On top of a hobby servo, a small level plate turns a distance sensor from side to side through 180 degrees. Please design the plate; origin on the servo's axis, front toward -Y.

Below it lies the servo's two-armed horn, reaching 17 mm each way along X, with 2.2 mm holes at x = ±12 for M2 screws. An M2 screw with a 4 mm head holds the horn to the servo. It sits on the horn's top face and is driven from above after the plate is on.

The sensor's upright plate is 3 mm thick and stands on top. It has two tabs, 5 mm wide and 2.7 mm long, centred at (±8, -8). An M2 screw comes up at (0, -8) and pulls it down; its washer is 5 mm across.

The servo stalls at 0.15 N m. Quantity: 1,000 a year, without moulds.

A flat plate with holes does everything asked, so it is laser-cut from 3 mm acrylic. That thickness also swallows the 2.7 mm tabs, so they don't stick out beneath.

The plate is 41 x 17 mm, which covers the horn's 34 mm. It reaches 12.3 mm forward of the axis and only 4.7 mm behind it, because the upright stands at the front. That leaves 2.6 mm of material ahead of the tab slots.

The slots are 5.3 x 3.3 mm, 0.3 mm larger than the tabs. The three M2 holes are 2.4 mm. On the axis a 4.6 mm hole lets the horn screw's 4 mm head drop through onto the horn, so the head can be built first and fitted to the servo afterwards.

At a stall the two horn screws share 0.15 N m over 24 mm, about 6 N each.

The part in CadQuery (millimetres):

```python
"""Head plate. Lies on the servo's horn; the origin is on the pan axis."""

import cadquery as cq

SHEET = 3
M2_HOLE = 2.4
SLOT_PLAY = 0.3  # of a tab in its slot
HORN_SCREW_X = 12
HEAD_PLATE_L, HEAD_PLATE_W, HEAD_PLATE_Y, HORN_ACCESS_D = 41, 17, -3.8, 4.6
UPRIGHT_Y = -6.5  # the sensor plate's back, from the pan axis
NECK_Y = UPRIGHT_Y - SHEET / 2
NECK_W = 21
HEAD_TAB_W = 5


def row(count, pitch, y=0):
    return [((k - (count - 1) / 2) * pitch, y) for k in range(count)]


plate = (
    cq.Workplane("XY", origin=(0, HEAD_PLATE_Y, 0))
    .box(HEAD_PLATE_L, HEAD_PLATE_W, SHEET, centered=(True, True, False))
    .edges("|Z")
    .fillet(2)
    .faces(">Z")
    .workplane(origin=(0, 0, 0))
    .pushPoints(row(2, NECK_W - HEAD_TAB_W, NECK_Y))
    .rect(HEAD_TAB_W + SLOT_PLAY, SHEET + SLOT_PLAY)
    .cutThruAll()
    .pushPoints([(0, NECK_Y), *row(2, 2 * HORN_SCREW_X)])
    .hole(M2_HOLE)
    .pushPoints([(0, 0)])
    .hole(HORN_ACCESS_D)
)

result = plate
```
